In a robot's wrist, this part carries a gear unit's output into the next link. The gear's output face, our datum, is 54 mm across, with twelve M3 threads 6 mm deep on a 40 mm circle; in its middle a 24 mm input shaft stands 1 mm proud and spins. The gear's fixed case, 64 mm across, begins 3 mm behind that face, and a fixed ring of 80.6 mm bore begins 0.3 mm behind it. The next link's socket begins in the plane of the output face, with a 78 mm bore 9 mm deep, and eight countersunk M3 x 10 screws come in radially through its 4 mm wall, 4.3 mm from the plane. A 16 mm cable tube with a 15 mm end is bonded in, on the axis. The joint can pass 70 N m. We need 75 a year.

Seen from the socket, this is a disc 77.9 mm across and 9 mm thick, turned from 6061-T6 so that both fits share one axis. A 2 mm rim on the gear side closes over the output's edge with a 54.03 mm bore and centres the disc. It turns 1 mm short of the gear's fixed case and 1.35 mm inside the fixed ring.

Twelve M3 screws carry the torque by friction. Each has to resist 70 / (12 x 0.020) = 292 N, which asks about 2 kN of clamping at a friction of 0.15. Their heads are sunk 3.5 mm, so nothing stands out of the face that enters the socket.

The radial screws keep 6 mm after the socket's wall; the threads are 8 mm deep, so they never bottom.

In the middle, a recess 26 mm wide and 2 mm deep clears the spinning shaft by 1 mm. Its floor is also the stop for the cable tube's shoulder, and 7 mm of 15 mm bore holds the tube's end.

CAD program (OpenSCAD, mm):

```openscad
// Small output flange. z = 0 is the gear's output face, and +z points into the gear.

$fn = 96;
eps = 0.01;

SEAT_PLAY = 0.03;
SPIGOT_PLAY = 0.1;
TUBE_JOURNAL = 15;

// M3 screws
PITCH = 0.5;
CLEARANCE = 3.4;
CAP_HEAD = 5.5;

port_d = 86;
spigot = 78;
depth = 9;
seam_at = 4.3;
seam_screw = [3, 10];  // diameter, length
seam_count = 8;

// Hollow strain wave unit with its crossed roller bearing
gear_shaft = 24;
out_d = 54;
out_pcd = 40;
out_screw = [3, 10];
out_count = 12;

out_sink = out_screw[0] + 0.5;
seam_grip = seam_screw[1] - (port_d - spigot) / 2;

module output_flange_section() {
    r = (spigot - SPIGOT_PLAY) / 2;
    bore = TUBE_JOURNAL / 2;
    pilot = (out_d + SEAT_PLAY) / 2;
    relief = gear_shaft / 2 + 1;
    polygon([
        [bore, -depth], [r - 0.5, -depth], [r, 0.5 - depth], [r, 2],
        [pilot + 0.4, 2], [pilot, 1.6], [pilot, 0],
        [relief, 0], [relief, -2], [bore, -2]
    ]);
}

// A tapped hole has its major diameter over the thread's length.
module tapped_hole(d, depth, thread) {
    cylinder(d = d, h = thread);
    cylinder(d = d - PITCH, h = depth);
}

module output_flange_holes() {
    for (k = [0 : out_count - 1])
        rotate([0, 0, 360 * k / out_count])
            translate([out_pcd / 2, 0, -depth - eps]) {
                cylinder(d = CLEARANCE, h = depth + 2 * eps);
                cylinder(d = CAP_HEAD + 1, h = out_sink + eps);
            }

    for (k = [0 : seam_count - 1])
        rotate([0, 0, (k + 0.5) * 360 / seam_count])
            translate([spigot / 2, 0, -seam_at])
                rotate([0, -90, 0])
                    tapped_hole(seam_screw[0], seam_grip + 4, seam_grip + 2);
}

difference() {
    rotate_extrude() output_flange_section();
    output_flange_holes();
}
```
